Before a taping wheel can press tape on glass, the tape has to be laid on the wheel. A small idle roller does this, and it touches the tape's adhesive side.

- The wheel has a rubber tyre 80 mm across. The roller's axis is 47.7 mm from the wheel's axis and parallel to it. Contact should be light but certain.
- The roller turns on a fixed pin between two faces 35 mm apart.
- Two dry-running sleeve bushes, 10 x 12 x 15 mm, are pressed into it, one from each end. They stand 0.34 MPa m/s.
- The tape is 25 mm wide and runs midway between 5 and 31 mm from one face.

Tape speed reaches 1 m/s. Glue must not build up, and oil is forbidden near the glass. Yearly quantity: 60.

Adhesive decides the material: hardly anything sticks to PTFE, so I turn the roller from PTFE rod.

An outside diameter of 16 mm follows from the axis distance. 40 + 8 - 47.7 leaves 0.3 mm of squeeze in the rubber, a light contact that still drives the roller. The barrel is plain and 34.4 mm long, so it covers the tape on both sides and has 0.6 mm end play.

The 12 mm bore goes right through, leaving a 2 mm wall backed by the bushes for 30 of the 34.4 mm. At 1 m/s on the tape the bushes slide at 0.63 m/s, so they may carry 0.54 MPa, or about 160 N over both. A 0.3 mm squeeze should stay far below that.

PTFE creeps, and the press fit may ease with time. The bushes cannot leave, because the faces at both ends hold them in.

The part in FreeCAD (millimetres):

```python
"""Nip roller."""

import FreeCAD as App
import Part
from FreeCAD import Vector

LEAD_IN = 0.5
NIP_D = 16
NIP_ROLLER = [(NIP_D, 0), (NIP_D, 34.4)]
NIP_BORE = [(12, z) for _, z in NIP_ROLLER]


def chamfered(steps, sign=1):
    """A turned contour of (diameter, z) with a lead-in at both ends; sign -1 for a bore."""
    (d0, z0), (d1, z1) = steps[0], steps[-1]
    return [(d0 - sign * 2 * LEAD_IN, z0), (d0, z0 + LEAD_IN), *steps[1:-1], (d1, z1 - LEAD_IN), (d1 - sign * 2 * LEAD_IN, z1)]


def half_section(outer, bore):
    contour = chamfered(outer) + chamfered(bore, -1)[::-1]
    points = [Vector(d / 2, 0, z) for d, z in contour]
    return Part.Face(Part.makePolygon(points + points[:1]))


roller = half_section(NIP_ROLLER, NIP_BORE).revolve(Vector(0, 0, 0), Vector(0, 0, 1), 360)

result = roller
Part.show(result)
```
